The seat of a leg press stands on one 100 x 50 x 4 steel post, and this part joins the post's lower end to a sliding carriage so that the finished seat can be lowered through a 64 mm wide slot and fixed from beneath. With the post's centre as datum and x rearward, the carriage is an 11 mm plate with 12 mm holes at x ±72, y ±20 for M10 bolts, two 8 mm dowels standing up at x 95, y ±18, and stiffening ribs whose inner faces lie at y ±34. The patient's push of 3,000 N acts rearward on the backrest and gives 1,950 N m at the carriage; 150 a year.

The slot allows little width, so the strength has to come from length. The foot is 60 mm wide, which leaves 2 mm each side in the slot, and 190 mm long. Tipping about its rear edge, the front bolts are 167 mm away and share 1,950 / 0.167 = 11.7 kN, under 6 kN each.

It is laser-cut from 20 mm S355 plate, which welds to the post and gives M10 bolts from below a full thread without nuts. The threads are tapped after welding, in a jig, so heat cannot shift them.

Two right-angled notches in the rear edge meet the dowels. The seat is lowered slightly forward and pushed back until both bear; they locate it and take the push directly, so the 12 mm bolt holes can be loose. An 84 x 28 mm window lies inside the post.

The model, in CadQuery:

```python
"""Post foot. Its two notches bear on the carriage's dowels."""

from math import sqrt

import cadquery as cq

DOWEL_D = 8
POST_FOOT = (190, 60, 20)
POST_BOLTS = (144, 40)
POST_FOOT_WINDOW = (84, 28)  # inside the post
POST_DOWELS = [(POST_FOOT[0] / 2, y) for y in (-18, 18)]  # the foot is pushed back onto them: they locate it, and take the patient's push

window = (
    cq.Workplane("XY")
    .rect(*POST_FOOT_WINDOW)
    .extrude(POST_FOOT[2])
    .edges("|Z")
    .fillet(10)
)

notch = (
    cq.Workplane("XY")
    .polyline([(0, DOWEL_D / sqrt(2)), (-DOWEL_D / sqrt(2), 0), (0, -DOWEL_D / sqrt(2))])
    .close()
    .extrude(POST_FOOT[2])
    .edges("|Z and <X")
    .fillet(1.5)
)

foot = (
    cq.Workplane("XY")
    .rect(*POST_FOOT[:2])
    .extrude(POST_FOOT[2])
    .edges("|Z")
    .fillet(4)
    .cut(window)
)
for x, y in POST_DOWELS:
    foot = foot.cut(notch.translate((x, y, 0)))

foot = (
    foot.faces(">Z")
    .workplane(origin=(0, 0, POST_FOOT[2]))
    .rect(*POST_BOLTS, forConstruction=True)
    .vertices()
    .hole(10)
)

result = foot
```
